A small toy block drives over the table on two soft-treaded rollers, and this is the body inside each, between tread and axle. Measured from the roller's middle, the bearing faces it runs between stand at ±12.45 mm, a 2 mm steel axle, knurled over its 8 mm at the roller's middle, passes right through and must turn with it, and the tread's outside is 11 mm across in a window 11.8 mm wide. A leaning hand puts 50 N on it, and a push of up to 6 N along the tread tries to turn it on the axle; 60,000 a year, for indoor use.

A solid plastic roller of this size would cool slowly and sink, so the ABS core is a spool hollowed from both ends. A 3 mm web in the middle joins the drum, about 1 mm thick, to a 4 mm hub.

The drum is 9.2 mm across, which leaves 0.9 mm for the tread. Flanges 1.2 mm wide and 10.2 mm across hold the tread's ends and stay 0.4 mm below its surface, off the table.

The hub grips the axle's knurl over its middle 8 mm, in a 1.98 mm bore; 50 N there is 50 / (2 × 8) = 3 MPa. The knurl bites into the ABS and takes the turning: 6 N at the tread is 6 × 5.5 = 33 N mm, so 33 N at the axle's surface, or 33 / (π × 2 × 8) = 0.7 MPa in shear. A plain axle would have only 0.02 mm of press to hold it, which tolerance and creep can use up. Beyond that the bore opens slightly, so the axle presses in easily.

Overall the core is 24.5 mm long, with 0.4 mm of end float. The hub stands 0.2 mm beyond the flanges, so only its small ends rub on the bearing faces.

The part in CadQuery (millimetres):

```python
"""Roller core. A spool along z, cored from both ends; the tread is moulded between its flanges."""

import math
import cadquery as cq

LEAD = 0.3  # lead-in chamfers
ROLLER_D = 11
WINDOW_X = (-14.4, 10.5)
END_FLOAT = 0.4
CORE_D, CORE_EDGE_R, FLANGE_L = 10.2, 0.9, 1.2
TREAD_T = 0.9
CORE_WALL, CORE_HUB_D, CORE_WEB, THRUST = 1, 4, 3, 0.2
GRIP_D = 1.98
KNURL_L = 8
ROLLER_L = WINDOW_X[1] - WINDOW_X[0] - END_FLOAT


def tan(degrees):
    return math.tan(math.radians(degrees))


end, drum, axle = ROLLER_L / 2 - THRUST, ROLLER_D / 2 - TREAD_T, GRIP_D / 2
lean = end * tan(0.6)
core = (
    cq.Workplane("XZ")
    .moveTo(axle, 0)
    .lineTo(drum, 0)
    .lineTo(drum, end - FLANGE_L)
    .lineTo(CORE_D / 2, end - FLANGE_L)
    .lineTo(CORE_D / 2, end - CORE_EDGE_R)
    .tangentArcPoint((-CORE_EDGE_R, CORE_EDGE_R), relative=True)
    .lineTo(drum - CORE_WALL, end)
    .lineTo(drum - CORE_WALL - lean, CORE_WEB / 2)
    .lineTo(CORE_HUB_D / 2 + lean, CORE_WEB / 2)
    .lineTo(CORE_HUB_D / 2, end + THRUST)
    .lineTo(axle + LEAD, end + THRUST)
    .lineTo(axle + lean, end + THRUST - LEAD)
    .lineTo(axle, KNURL_L / 2)
    .close()
    .revolve(360, (0, 0), (0, 1))
    .mirror("XY", union=True)
)

result = core
```
